Our indoor toy quadcopter will bump into walls, and this part has to touch them before the blades do. Datum: the craft's centre, at the level of the seats the part rests on.

Four rotors turn at (±44.85, ±45.2), with blades 29 mm long in a plane 12 mm above the seats. Each motor housing has a slot on its outboard side, along a line at 60° to x. The slot runs from 5.8 to 7.9 mm from the rotor's axis, is 4.8 mm wide and goes through a seat 2.5 mm thick. Other parts leave a sector of 60° free to each side of that line, outside a radius of 5.8 mm.

The built craft must fit a 190 mm square box. The buyer presses the part on by hand. In a crash each fixing must release below 20 N and survive, so that the housing does not break. Weight counts. 80,000 a year.

Knocks and snap fixings call for a plastic that bends, so the whole guard is one PP moulding.

The ring is 2.2 × 1.2 mm and runs in four lobes of 40 mm radius. That leaves 9.9 mm from its inner edge to the blade tips, and 171.9 × 172.6 mm overall. At each rotor three struts, 48° apart, stay level out to 22 mm and then curve up to the ring. They pass about 9 mm under the blades.

A flat crescent rests on the seat. Below it a tongue and two hooks fill the slot with 0.05 mm play on each face radially, so the foot can rock only slightly. The barbs reach 0.3 mm under the slot's sides, and their 30° backs let a foot go at a straight pull of an estimated 18 N, to be tested. Windows through the crescent let the mould form the barbs without slides.

Straight webs in the front and rear waists give the gates a place to stand.

The part in build123d (millimetres):

```python
"""Guard."""

import math
from build123d import *

PITCH = 8
LEAD_IN = 0.3
DRAFT = 0.6
FRAME_STUDS = (8, 5)
CORNER_X, CORNER_Y = ((n - 1) * PITCH / 2 for n in FRAME_STUDS)
ARM_ANGLE = 60
ARM_L = 33.7  # corner stud to motor axis
MOTOR_X = CORNER_X + ARM_L * math.cos(math.radians(ARM_ANGLE))
MOTOR_Y = CORNER_Y + ARM_L * math.sin(math.radians(ARM_ANGLE))
FRONT_LEFT, FRONT_RIGHT, REAR_RIGHT, REAR_LEFT = CORNERS = [(1, -1), (-1, -1), (-1, 1), (1, 1)]  # as the pilot sees them
LOOP_H = 2.5
SLOT_IN, SLOT_OUT, SLOT_W = 5.8, 7.9, 4.8
LOBE_R, WAIST_R, RING_Z = 40, 28, 14.5
RING_W, RING_H, RING_EDGE = 2.2, 1.2, 0.5
WEB_L, WEB_BLEND = 21, 10
CRESCENT_IN, CRESCENT_OUT, CRESCENT_ANGLE, CRESCENT_T = 5.85, 10, 56, 1.1
STRUT_W, STRUT_ANGLE, STRUT_KNEE, STRUT_TOP = 2, 48, 22, 1.6
EJECTOR_PAD_D, EJECTOR_PAD_H = 1.5, 0.4
PRONG_PLAY, PRONG_L, PRONG_ROOT, SPIGOT_W = 0.05, 4.4, 0.25, 1.2
PRONG_D = SLOT_OUT - SLOT_IN - 2 * PRONG_PLAY
HOOK_T, HOOK_BARB, BARB_W, BARB_LAND, BARB_BACK = 0.7, 0.4, 1.4, 0.25, 30  # the sloping back lets a foot go at a pull of about 18 N
HOOK_PLAY, HOOK_END_PLAY = 0.1, 0.15  # in the loop and under it
HOOK_X = (SLOT_IN + SLOT_OUT) / 2
HOOK_Y = SLOT_W / 2 - HOOK_PLAY
HOOK_WINDOW, SHUT_OFF = 1.5, 3  # SHUT_OFF: draft where one half of a mould closes on the other
HOOK_CATCH = -LOOP_H - HOOK_END_PLAY
BARB_Z = HOOK_CATCH - HOOK_BARB * math.tan(math.radians(BARB_BACK))
ON_BASE = (Align.CENTER, Align.CENTER, Align.MIN)


def slope(degrees):
    return math.tan(math.radians(degrees))


def polar(radius, degrees):
    return Vector(radius, 0).rotate(Axis.Z, degrees)


def arm_angle(corner):
    sx, sy = corner
    return sy * (ARM_ANGLE if sx > 0 else 180 - ARM_ANGLE)


def on_arm(corner, along, z=0):
    """A place on an arm, measured from the frame's corner stud, with x pointing outward."""
    return Pos(corner[0] * CORNER_X, corner[1] * CORNER_Y, z) * Rot(0, 0, arm_angle(corner)) * Pos(along, 0)


WAIST_X = MOTOR_X + math.sqrt((LOBE_R + WAIST_R) ** 2 - MOTOR_Y**2)  # centres of the waists' arcs
WAIST_Y = MOTOR_Y + math.sqrt((LOBE_R + WAIST_R) ** 2 - MOTOR_X**2)


def ring_outline(grow, webs=False):
    """The ring's centre line, moved outward by grow; with webs it runs straight across the front and rear waists."""
    motor, side, end = Vector(MOTOR_X, MOTOR_Y), Vector(WAIST_X, 0), Vector(0, WAIST_Y)
    lobe, waist = LOBE_R + grow, WAIST_R - grow
    a, b = (motor + (centre - motor).normalized() * lobe for centre in (side, end))
    with BuildSketch() as sketch:
        with BuildLine():
            RadiusArc((WAIST_X - waist, 0), a, waist)
            ThreePointArc(a, motor + polar(lobe, 45), b)
            if webs:
                y = WAIST_Y - math.sqrt(waist**2 - (WEB_L / 2) ** 2)
                RadiusArc(b, (WEB_L / 2, y), waist)
                Line((WEB_L / 2, y), (0, y))
            else:
                RadiusArc(b, (0, WAIST_Y - waist), waist)
            mirror(about=Plane.YZ)
            mirror(about=Plane.XZ)
        make_face()
        if webs:
            fillet([v for v in sketch.vertices() if abs(abs(v.X) - WEB_L / 2) < 0.01], WEB_BLEND)
    return sketch.sketch


def guard_ring():
    with BuildPart() as part:
        with BuildSketch(Plane.XY.offset(RING_Z)):
            add(ring_outline(RING_W / 2, webs=True))
            add(ring_outline(-RING_W / 2), mode=Mode.SUBTRACT)
        extrude(amount=RING_H / 2, both=True)
        layers = part.edges().group_by(Axis.Z)
        fillet(layers[0] + layers[-1], RING_EDGE)
    return part.part


STRUT_INNER = LOBE_R - RING_W / 2 - 0.4  # where a strut's upper face reaches the ring's level


def guard_strut():
    """A strut along +x from a motor's axis: level to its knee, then curving up into the ring."""
    start, outer = CRESCENT_OUT - 1, STRUT_INNER + STRUT_TOP
    with BuildPart() as part:
        with BuildSketch(Plane.XZ):
            with BuildLine():
                Polyline((STRUT_KNEE, CRESCENT_T), (start, CRESCENT_T), (start, 0), (STRUT_KNEE, 0))
                TangentArc((STRUT_KNEE, 0), (outer, RING_Z), tangent=(1, 0))
                Line((outer, RING_Z), (STRUT_INNER, RING_Z))
                TangentArc((STRUT_KNEE, CRESCENT_T), (STRUT_INNER, RING_Z), tangent=(1, 0))
            make_face()
        extrude(amount=STRUT_W, both=True)
        with BuildSketch(Plane.XY.offset(RING_Z)):
            Rectangle(3 * LOBE_R, STRUT_W)
        extrude(amount=-RING_Z, taper=DRAFT, mode=Mode.INTERSECT)
        with Locations((STRUT_KNEE + 1, 0, -EJECTOR_PAD_H)):
            Cylinder(EJECTOR_PAD_D / 2, 2 * EJECTOR_PAD_H, align=ON_BASE)
    return part.part


def hook_windows():
    """The room over both barbs, which runs up through the crescent."""
    depth = CRESCENT_T - BARB_Z
    flare, lean = depth * slope(SHUT_OFF), depth * slope(DRAFT)
    with BuildPart() as part:
        with BuildSketch(Plane.XY.offset(BARB_Z)):
            with Locations((HOOK_X, HOOK_Y)):
                Rectangle(BARB_W, HOOK_WINDOW, align=(Align.CENTER, Align.MIN))
        with BuildSketch(Plane.XY.offset(CRESCENT_T)):
            with Locations((HOOK_X, HOOK_Y - lean)):
                Rectangle(BARB_W + 2 * flare, HOOK_WINDOW + lean + flare, align=(Align.CENTER, Align.MIN))
        loft(ruled=True)
        mirror(about=Plane.XZ)
    return part.part


def guard_prongs():
    """The tongue and the shanks of the two hooks, which pass down through a pod's loop."""
    lean, back, half = PRONG_L * slope(DRAFT), HOOK_Y - HOOK_T, PRONG_D / 2
    with BuildPart() as part:
        with BuildSketch(Plane.YZ.offset(HOOK_X)):
            Polygon((0, CRESCENT_T), (0, -PRONG_L), (SPIGOT_W / 2 - lean, -PRONG_L), (SPIGOT_W / 2, 0), (back - lean, 0), (back, -PRONG_L), (HOOK_Y - 0.1, -PRONG_L), (HOOK_Y, BARB_Z), (HOOK_Y, CRESCENT_T), align=None)
            fillet([v for v in vertices() if abs(v.Y) < 0.01], PRONG_ROOT)
            mirror(about=Plane.YZ)
        extrude(amount=PRONG_D, both=True)
        with BuildSketch(Plane.XZ):
            with Locations((HOOK_X, 0)):
                flank = [(half, CRESCENT_T), (half, 0), (half - lean, 1 - PRONG_L), (half - LEAD_IN, -PRONG_L)]
                Polygon(*[(-x, z) for x, z in flank], *flank[::-1], align=None)
        extrude(amount=SLOT_W, both=True, mode=Mode.INTERSECT)
    return part.part


def guard_barbs():
    """The barbs that catch under the loop's sides."""
    root, tip = HOOK_Y - HOOK_T / 2, HOOK_Y + HOOK_BARB
    with BuildPart() as part:
        with BuildSketch(Plane.YZ.offset(HOOK_X)):
            Polygon((root, -PRONG_L), (HOOK_Y - 0.1, -PRONG_L), (tip, BARB_Z - BARB_LAND), (tip, BARB_Z), (HOOK_Y, HOOK_CATCH), (root, HOOK_CATCH), align=None)
            mirror(about=Plane.YZ)
        extrude(amount=BARB_W / 2, both=True)
    return part.part


def guard_foot():
    """Crescent, struts and hooks of one lobe, about its motor's axis, with x pointing outward."""
    with BuildPart() as part:
        with BuildSketch(Plane.XZ.rotated((0, 0, -CRESCENT_ANGLE))):
            with Locations((CRESCENT_IN, 0)):
                Rectangle(CRESCENT_OUT - CRESCENT_IN, CRESCENT_T, align=Align.MIN)
        revolve(axis=Axis.Z, revolution_arc=2 * CRESCENT_ANGLE)
        with PolarLocations(0, 3, -STRUT_ANGLE, 2 * STRUT_ANGLE, endpoint=True):
            add(guard_strut())
        add(guard_prongs())
        add(hook_windows(), mode=Mode.SUBTRACT)
        add(guard_barbs())
    return part.part


with BuildPart() as part:
    add(guard_ring())
    with Locations([on_arm(corner, ARM_L) for corner in CORNERS]):
        add(guard_foot())

result = part.part
```
